When the bridge overruns, a shock absorber at each end of each rail must catch it. This part holds the absorber: body M20 × 1.5, 70 mm long, with 15 mm of stroke. The datum is the vertical steel face that carries the rail, 10 mm thick in two layers. The bridge's end plate arrives parallel to that face, with its middle 41.5 mm away from it, and the absorber must meet it there. Below the absorber's axis the steel face ends after 32 mm; above it, from 62 mm out, a belt runs at 31 mm. Along the rail there is room.

In the worst case one absorber takes 117 J, about 8 kN over its stroke. Fitters can reach the part from inside the cell only. Quantity: 120 a year.

The force acts 41.5 mm off the mounting face, so the part is loaded mainly in tilting: 8 kN × 41.5 mm = 332 N m. A solid block of 6061, milled from flat bar and anodised, takes that without any weld. It is 54 mm tall, which fits between belt and edge, 36 mm long and 60 mm deep.

Two M8 screws pass through its full depth and through the steel into weld nuts behind it, 18 mm above and below the absorber's axis. I set them 6 mm off centre toward the bridge. They then lie 24 mm from the heel on which the block tilts, and each pulls 332 / 0.024 / 2 = 6.9 kN, well inside an M8's preload. On the centre line it would be 9.2 kN. Friction may not hold the full 8 kN along the rail; the block then slides by the holes' play until the screws bear. The M20 × 1.5 thread runs through all 36 mm, so the absorber can be set along the rail and locked with its nut.

The model, in FreeCAD:

```python
"""X stop, drawn lying down: the vertical steel face is z = 0, z points into the cell, x along the rail toward the bridge, and y is vertical."""

import FreeCAD as App
import Part
from FreeCAD import Vector

CLEAR = {3: 3.4, 4: 4.5, 5: 5.5, 6: 6.6, 8: 9, 10: 11, 22: 22.5}
BLOCK_H = 30
PLATE = 15  # milled aluminium plates
BUFFER_D = 20
X_STOP_T = 36
X_STOP_W = 54
X_STOP_H = 60
PACKER_T = 4
PX = Vector(1, 0, 0)
UP = Vector(0, 0, 1)


def both(size):
    return (-size, size)


X_STOP_SEATS = [Vector(X_STOP_T / 2 - 12, y, X_STOP_H) for y in both(18)]
X_BUFFER_SEAT = Vector(X_STOP_T / 2, 0, BLOCK_H + PACKER_T + PLATE / 2)


def holes(spots, way, d, depth, start=0):
    """Holes that run from start to depth below each seat. Threads are drawn at their major diameter."""
    return [Part.makeCylinder(d / 2, depth - start, spot - way * depth, way) for spot in spots]


thick = X_STOP_T
width = X_STOP_W
height = X_STOP_H
screws = X_STOP_SEATS
size = 8
buffer = X_BUFFER_SEAT

stop = Part.makeBox(thick, width, height, Vector(-thick / 2, -width / 2, 0))
corners = [e for e in stop.Edges if abs(e.BoundBox.XLength - thick) < 0.01]
stop = stop.makeFillet(2, corners)
stop = stop.cut(holes(screws, UP, CLEAR[size], height))
stop = stop.cut(holes([buffer], PX, BUFFER_D, thick))

result = stop
Part.show(result)
```
